- Turns two cams together, by half a turn, to raise the rear of a floor robot.
- Datum: the robot's middle, counted along the shaft.
- Gearmotor: hollow output with a hexagon of 5 mm across flats, from −66 to −44 mm.
- Cams: plastic, with hexagon bores of the same size. Their hubs begin at ±81 mm and the bores end at ±98.6 mm. Only the last 5.4 mm of each bore, from ±93.2 mm, is true to size; from there it widens by 1° a side toward the hub's mouth. The hubs are also the bearings' journals.
- The motor can give 2 N·m. If one wheel jams, all of it may go to the far cam.
- The cams must stay within 5° of each other.
- Damp air and dust, no lubrication. 200,000 a year.

The motor and both cams take a 5 mm hexagon, so the simplest shaft is that section from end to end: drawn bar, sawn to 197.2 mm. It needs no turning, flats or cross pins. The bores' floors stop it endways, so it needs no grooves either.

Twist is what counts. The longest free run is from the motor at −44 to where the far cam's bore grips, at 93.2, so 137 mm. At 2 N·m steel twists 2,000 × 137 / (79,000 × 72) = 0.048 rad, or 2.8°, a little over half of what is allowed. The shear stress is 2,000 / 23.5 = 85 MPa, which C45 bears easily. An aluminium bar, with a third of the stiffness, would twist 8.3° and fail.

The sawn ends are tumbled, so that they enter the plastic bores without shaving them. Zinc plating keeps off rust.

The part in CadQuery (millimetres):

```python
"""Lift shaft."""

from math import sqrt
import cadquery as cq

LIFT_HEX = 5
LIFT_END = 98.6

# polygon takes the diameter over the corners
result = cq.Workplane("XY").polygon(6, 2 * LIFT_HEX / sqrt(3)).extrude(LIFT_END, both=True)
```
